Background: a flat aluminium lid closes the top of a drone's plastic body, and this seal keeps rain out of the electronics under it.

Measured from the lid's centre:
- Lid: 312 × 352 mm, corner radius 36.
- Opening in the body below: 276 × 312 mm, corner radius 40.
- Eight rivet nuts stand in the body at (±54, ±168) and (±148, ±54). Their flanges are 9 mm across and 1 mm high, and the lid comes to rest on them.
- Four 7 mm metal bushes pass through at (±137.2, ±165.5).
- The lid is 1.5 mm sheet, so the seal must not bow it between screws.
- It is opened for service now and then.
- 60 a year.

The rivet nuts' flanges fix the gap at 1 mm, so the seal only has to fill it softly. I take closed-cell foam of 1.5 mm, which is squeezed by a third. Laser cutting from sheet needs no die at 60 a year.

The outline stays 1 mm inside the lid's edge all round, and the inside follows the opening. That leaves a band 17 mm wide at the sides and 19 mm at the ends.

Holes of 9.4 mm clear the flanges, so no foam gets under the lid's stops. At least 5 mm of foam stays between them and the opening. The bushes get 14 mm holes. Near the corners these break out through the outer edge, which does no harm: the seal runs on inside them, about 16 mm wide.

The model, in FreeCAD:

```python
"""Lid gasket."""

import math
import FreeCAD as App
import Part
from FreeCAD import Vector

OPENING = (276, 312, 40)
LID_W = 312
LID_L = 352
LID_R = 36
GASKET_T = 1.5
LID_PITCH, LID_X, LID_Y = 108, 148, 168
RIVET_FLANGE = 9
POST_BUSH_D = 7
ROOT_ROWS = (174, 214)
ROOT_SIDE = 20
POST_X = (ROOT_ROWS[0] + ROOT_SIDE) / math.sqrt(2)
POST_Y = ((ROOT_ROWS[0] - ROOT_SIDE) / math.sqrt(2), (ROOT_ROWS[1] + ROOT_SIDE) / math.sqrt(2))
CORNERS = [(-1, -1), (-1, 1), (1, 1), (1, -1)]


def bore(piece, places, d, start, end):
    """Round holes along Z of each place, cut from the piece."""
    return piece.cut([Part.makeCylinder(d / 2, abs(end - start), Vector(x, y, min(start, end))) for x, y in places])


LID_POSTS = [(sx * POST_X, sy * POST_Y[1]) for sx, sy in CORNERS]
LID_NUTS = [(sx * x, sy * y) for x, y in ((LID_PITCH / 2, LID_Y), (LID_X, LID_PITCH / 2)) for sx, sy in CORNERS]


def grown(outline, by):
    """The sizes of a rounded rectangle, offset outward."""
    return outline[0] + 2 * by, outline[1] + 2 * by, outline[2] + by


def rounded_plate(width, length, radius, thickness):
    """A plate centred on the origin, with rounded corners, standing on z = 0."""
    plate = Part.makeBox(width, length, thickness, Vector(-width / 2, -length / 2, 0))
    upright = [e for e in plate.Edges if e.BoundBox.ZLength > thickness / 2]
    return plate.makeFillet(radius, upright)


seal = rounded_plate(*grown((LID_W, LID_L, LID_R), -1), GASKET_T)
seal = seal.cut(rounded_plate(*OPENING, GASKET_T))
seal = bore(seal, LID_NUTS, RIVET_FLANGE + 0.4, 0, GASKET_T)
seal = bore(seal, LID_POSTS, 2 * POST_BUSH_D, 0, GASKET_T)

result = seal
Part.show(result)
```
